Under a stackable battery module sits a plug that must find the socket on the module below, unseen. Design its insulating body. Heights are from the lid below; x and y from the connector's centre.

- The socket's collar is 45 x 99 mm, radius 8, at 3.5 mm up. It tapers 1.5° a side to its top at 21 mm, and its foot is 50 x 104 mm.
- Inside it, four sleeves at (±8, ±25) reach 20 mm up, 12.4 mm across. A 14 x 20 mm signal block stands between them.
- The body must float 2 mm each way on four 8 mm posts at (±22, ±68), under 16 mm washers at 8 mm up.
- Foam, 3.5 mm when squeezed, seals the body to the floor's upper face (1.5 mm up, opening 54 x 112 mm) and to the collar's top.
- The body holds four 11 mm contact shanks, 12 mm long, in line with the sleeves, and six 3 mm signal shanks at x ±3, y 0 and ±6.
- M5 lugs, 12 mm wide, must not turn or touch.
- 1000 V DC; about 150 N when mating.

One moulding in flame-retardant, glass-filled nylon insulates, guides and carries the contacts.

A 68 x 156 mm flange, 3 mm thick, has 12 mm holes round the 8 mm posts, which gives the 2 mm of float. Below it a skirt ends in a 3.5 mm funnel. With the mouth's clearance and the collar's taper, that catches about 4.8 mm. The well behind it narrows by 2.5° a side, so the collar centres the body as it enters, and the same angle releases the mould.

Only then do four shrouds, 19 mm long with chamfered 13.2 mm bores, slide over the sleeves. They also help to keep fingers off the power pins.

The well's roof is 24.5 mm up, 3.5 mm above the collar, which leaves room for a seal. On its back, bosses grip the shanks. A 3.4 mm barrier runs between each pair of lugs, 0.4 mm from their sides, so it insulates them and stops them turning. A small walled basin round the signal shanks takes potting. Most walls stay near 2.5 mm, but between neighbouring shanks, where bosses and barrier merge, the nylon is 5 mm thick and may sink or hide voids.

CAD program (build123d, mm):

```python
"""Plug housing."""

from build123d import *

sheet = 1.5
plug_gap = 3.5
collar, collar_r, collar_h = (45, 99), 8, 21
wall = 2.5  # of the mouldings
tube_d = 12.4
shroud_l, guide, guide_l = 19, 0.8, 2  # chamfers of shrouds and sleeves: they catch 2.1, and the collar has centred the plug to 1.2 by then
contact_x, contact_y = 8, 25
contacts = [(a * contact_x, b * contact_y) for a, b in ((-1, -1), (1, 1), (1, -1), (-1, 1))]  # string, return and two earths
signals = [(x, y) for x in (-3, 3) for y in (-6, 0, 6)]  # daisy chain, interlock and wake pairs
barrier = (3.4, 13)
well = (13, 24)
well_h = 4
roof = collar_h + plug_gap  # of the plug's well
plug_flange, plug_seat, plug_t, funnel, skirt = (68, 156), sheet + plug_gap, 3, 3.5, 2
float_posts, post_d, play = [(x, y) for x in (-22, 22) for y in (-68, 68)], 8, 2  # play each way: more than a module can shift on the one below
head_d = 12
shank_d = 11
shank_l = 12
knurl_l = 5
signal_shank = 3
grip_fit = 0.06


def grown(size, radius, by, **options):
    return RectangleRounded(size[0] + 2 * by, size[1] + 2 * by, radius + by, **options)


def level(z):
    return Plane.XY.offset(z)


def edges_at(part, z):
    return part.edges().filter_by_position(Axis.Z, z - 0.01, z + 0.01)


def drill(places, d, z0, z1, taper=0):
    with BuildSketch(level(z0)) as holes:
        with Locations(*places):
            Circle(d / 2)
    extrude(holes.sketch, z1 - z0, taper=taper, mode=Mode.SUBTRACT)


def terminal_side(seat):
    """What stands behind a wall from z = 0: bosses round the shanks, whose shoulders lie at z = seat,
    barriers that part the lugs and keep them from turning, and the well for the signal contacts' potting."""
    cross = well[1] / 2 + 2
    with BuildPart() as p:
        with BuildSketch(level(wall)), Locations(*contacts):
            Circle(head_d / 2 + 1.9)
        extrude(amount=seat + shank_l - wall - 0.5, taper=0.6)
        with BuildSketch(level(wall)):
            with GridLocations(0, contact_y + barrier[1] + cross, 1, 2):
                Rectangle(barrier[0], contact_y + barrier[1] - cross)
            with GridLocations(0, 2 * cross, 1, 2):
                Rectangle(28, 2)
        extrude(amount=seat + shank_l + 10, taper=0.6)
        with BuildSketch(level(wall)):
            Rectangle(well[0] + 4, 2 * cross)
        extrude(amount=well_h, taper=0.6)
        add(well_room(well_h), mode=Mode.SUBTRACT)
    return p.part


def well_room(high):
    with BuildPart() as p:
        with BuildSketch(level(wall)):
            RectangleRounded(*well, 3)
        extrude(amount=high, taper=-1)
    return p.part


def contact_holes(z, way, seat=0):
    """From a wall's front at z: seats that grip the knurls, and drafted holes behind the large ones."""
    drill(signals, signal_shank - grip_fit / 2, z, z + way * wall)
    z += way * seat
    drill(contacts, shank_d - grip_fit, z, z + way * knurl_l)
    drill(contacts, shank_d + 0.35, z + way * shank_l, z + way * knurl_l, taper=0.6)


depth, mouth, bore = roof - plug_seat, 0.9, tube_d + 0.8
with BuildPart() as p:
    with BuildSketch(level(plug_seat)):
        RectangleRounded(*plug_flange, 10)
    extrude(amount=plug_t)
    with BuildSketch(level(plug_seat)):
        grown(collar, collar_r, mouth + wall)
    extrude(amount=depth + wall, taper=2.5)
    fillet(edges_at(p, roof + wall), 2)
    fillet(p.faces().filter_by(Plane.XY).sort_by(Axis.Z)[1].inner_wires()[0].edges(), 3)
    with BuildSketch(level(plug_seat)):  # the funnel's skirt, which the gasket centres
        grown(collar, collar_r, mouth + funnel + 0.9)
    extrude(amount=-skirt, taper=2.5)
    with BuildSketch(level(plug_seat - skirt)):
        grown(collar, collar_r, mouth)
    extrude(amount=depth + skirt, taper=2.5, mode=Mode.SUBTRACT)
    chamfer(p.faces().sort_by(Axis.Z)[0].inner_wires()[0].edges(), funnel)
    for at in contacts:
        with BuildSketch(level(roof)), Locations(at):
            Circle(tube_d / 2 + 2.4)
        extrude(amount=-shroud_l, taper=0.6)
    add(Pos(0, 0, roof) * terminal_side(0))
    drill(contacts, bore, roof - shroud_l, roof, taper=0.6)
    with Locations(level(roof - shroud_l)), Locations(*contacts):
        Cone(bore / 2 + guide, bore / 2 - guide, 2 * guide_l, align=(Align.CENTER, Align.CENTER, Align.MIN), mode=Mode.SUBTRACT)
    contact_holes(roof, 1)
    drill(float_posts, post_d + 2 * play, plug_seat, plug_seat + plug_t)

result = p.part
```
